- Carries six wafers through the gas zones of a deposition reactor, centred on a 330 mm radius, at up to 240 rpm.
- Wafer: 300 mm (300.6 mm at 600 °C), 0.775 mm thick, 128 g.
- Datum: z = 0 is the top of the steel drive flange, 148 mm across.
- On the flange: a 56 mm centre post and three pegs at 59.7 mm radius, 11 mm high, 11.8 mm along the circle and 10 mm across it, with ends rounded to a 5 mm radius. Heat moves the pegs outward by 0.6 mm.
- From above, a ring spring of 136 to 147 mm diameter presses with 500 N.
- Three 5 mm lift pins rise through the table at the loading position, on a 40 mm radius about the wafer's centre, one pointing outward.
- Room: radius 508 mm, z = -6 to +16 mm.
- 300 to 600 °C, 4 to 10 mbar, aminosilane, ozone, oxygen plasma. No metal may touch a wafer.
- 50 a year.

Heat, plasma and the ban on metal lead to quartz glass. The table is a 12 mm plate, 1000 mm across, cut, annealed and ground. It leaves 4 mm to the ceiling, 6 mm below and 8 mm round the rim. Spinning stresses it little: 2200 kg/m³ × (25.1/s)² × (0.5 m)² = 0.35 MPa.

At 240 rpm a wafer pushes outward with 0.128 × 25.1² × 0.33 = 27 N. Each pocket has an upright wall 1 mm high, taller than the wafer is thick. At 301.4 mm it leaves 0.8 mm of play when hot. Above it the wall opens to 304 mm to lead the wafer in.

The wafer's edge lies on a flat ledge 5.5 mm wide. Inside it, ring grooves 1 mm deep give trapped gas room, so the wafer doesn't skate. About 9 mm of glass remains underneath.

The three peg holes are 12.2 mm wide and fit closely along the circle; 12 mm would be too tight at 600 °C. A peg has then grown by 1%, to 11.92 × 10.10 mm, and stands 0.3 mm outside its hole's centre. Its round ends reach √(0.91² + 0.3²) + 5.05 = 6.01 mm from that centre, but a 12 mm hole's radius is 6.00 mm, so the pegs would wedge in the glass and could crack it. At 12.2 mm the holes leave 0.09 mm when hot. At 300 °C, with the pegs centred, the play along the circle is 6.10 - 5.93 = 0.17 mm. That is 0.17 × 370/60 = 1.05 mm at the outermost lift pin, which has 1.5 mm of room all round. The lift pins pass through 8 mm holes.

The model, in CadQuery:

```python
"""Turntable."""

import math
import cadquery as cq

PIN_R = 40
PIN_HOLE_D = 8
TABLE_D, TABLE_T, TABLE_BORE, POCKETS, POCKET_D, POCKET_R = 1000, 12, 60, 6, 301.4, 330
POCKET_DEEP, POCKET_WALL, POCKET_MOUTH_D = 2, 1, 304  # the mouth leads a wafer in; the upright wall under it takes the wafer's 27 N at 240 rpm
CORE_KEYS, KEY_HOLE_D, KEY_HOLE_R = 3, 12.2, 60  # the holes clear the pegs' round ends at 600 C
POCKET_LEDGE = 5.5  # the flat that carries the wafer's edge
GROOVE_ANGLE, GROOVE_RS = 4, [(POCKET_D / 2 - POCKET_LEDGE) * k / 10 for k in range(11)]  # rings in the floor inside it, so that a wafer doesn't skate on gas
GROOVE_DEEP = GROOVE_RS[1] * math.tan(math.radians(GROOVE_ANGLE))

# Six wafer pockets with a lead-in, each with three pin holes, and three holes for the core's pegs
floor = TABLE_T - POCKET_DEEP
rings = [(r, z) for r in GROOVE_RS for z in (floor - GROOVE_DEEP, floor)]
pocket = (
    cq.Workplane("XZ")
    .polyline([*rings[1:], (POCKET_D / 2, floor), (POCKET_D / 2, floor + POCKET_WALL), (POCKET_MOUTH_D / 2, TABLE_T), (0, TABLE_T)])
    .close()
    .revolve(360, (0, 0, 0), (0, 1, 0))
    .translate((POCKET_R, 0, 0))
)
pin_holes = (
    cq.Workplane("XY")
    .polarArray(PIN_R, 0, 360, 3)
    .circle(PIN_HOLE_D / 2)
    .extrude(TABLE_T)
    .translate((POCKET_R, 0, 0))
)
piece = (
    cq.Workplane("XY")
    .circle(TABLE_D / 2)
    .circle(TABLE_BORE / 2)
    .polarArray(KEY_HOLE_R, 0, 360, CORE_KEYS)
    .circle(KEY_HOLE_D / 2)
    .extrude(TABLE_T)
)
for k in range(POCKETS):
    angle = 360 * k / POCKETS
    piece = piece.cut(pocket.rotate((0, 0, 0), (0, 0, 1), angle))
    piece = piece.cut(pin_holes.rotate((0, 0, 0), (0, 0, 1), angle))

result = piece
```
